Each digit of a haptic glove has a plastic shell that hinges on a steel pin at its root. The root alone is too weak for the pin's push, so a plate on each side must carry it into the shell's side walls.

Datum: the pin's axis, x forward along the shell, z up.

1. Knuckle pin: 2.95 mm. It pushes forward with up to 125 N on each plate.
2. The side wall offers an upright abutment at x = 5.6, from z = -3.65 upward.
3. The shell's roof edge is at z = 9.5.
4. A 2 mm cross pin in the shell, at x = 2.6 and z = 6.9, is there to keep the plate from turning.
5. The plate shows at the knuckle and lies near the wearer's hand, so it must resist sweat and have no sharp edge.
6. Left and right should be the same piece. 1,500 a year.

A flat plate does this whole job, and a flat plate has no hand, so one shape serves both sides. It is laser-cut from 1 mm 304 stainless, which stands up to sweat. The pin bears on it with 125 / (2.95 x 1) = 42 MPa, well within the steel.

The front edge is straight and upright at x = 5.6, from z = -3.8 to 9.2. It rests against the abutment along nearly its whole height, so the push goes into the side wall by contact and not through the small cross pin. The top stays 0.3 mm under the roof's edge.

Round the knuckle pin the outline is a 5 mm radius, which leaves 3.5 mm of steel beside the hole. The outer corners are rounded to 1 mm.

Both holes are cut under size and reamed to 3 and 2 mm, because a laser's edge is too rough for a hinge. Tumbling then takes off the burrs.

CAD program (CadQuery, mm):

```python
"""Leaf."""

import math
import cadquery as cq

WALL = 1.2
PIN_D = 3
DOWEL_D = 2
SHELL_SEAM = 9.5
SHELL_FLOOR = -5
LEAF_END = 5.6
EYE_R, LEAF_T = 5, 1
LEAF_DOWEL = (2.6, 6.9)


def polar(r, degrees, centre=(0, 0)):
    return centre[0] + r * math.cos(math.radians(degrees)), centre[1] + r * math.sin(math.radians(degrees))


TRAY_FLOOR = SHELL_FLOOR + WALL
LEAF_CORNERS = [polar(EYE_R, 147), (0, SHELL_SEAM - 0.3), (LEAF_END, SHELL_SEAM - 0.3), (LEAF_END, TRAY_FLOOR), polar(EYE_R, -78)]


def make_leaf():
    """Bright hinge leaf, one on each side of a shell's root; its front edge passes the knuckle's thrust to the side wall.

    Drawn flat about the knuckle pin's axis: y here is the shell's z, and z is the plate's thickness.
    """
    plate = (
        cq.Workplane("XY")
        .polyline(LEAF_CORNERS)
        .close()
        .extrude(LEAF_T)
        .edges("|Z")
        .filter(lambda e: math.hypot(e.Center().x, e.Center().y) > EYE_R + 1)
        .fillet(1)
    )
    eye = cq.Workplane("XY").circle(EYE_R).extrude(LEAF_T)
    pin_hole = cq.Workplane("XY").circle(PIN_D / 2).extrude(LEAF_T)
    dowel_hole = cq.Workplane("XY").pushPoints([LEAF_DOWEL]).circle(DOWEL_D / 2).extrude(LEAF_T)
    return plate.union(eye).cut(pin_hole).cut(dowel_hole)


result = make_leaf()
```
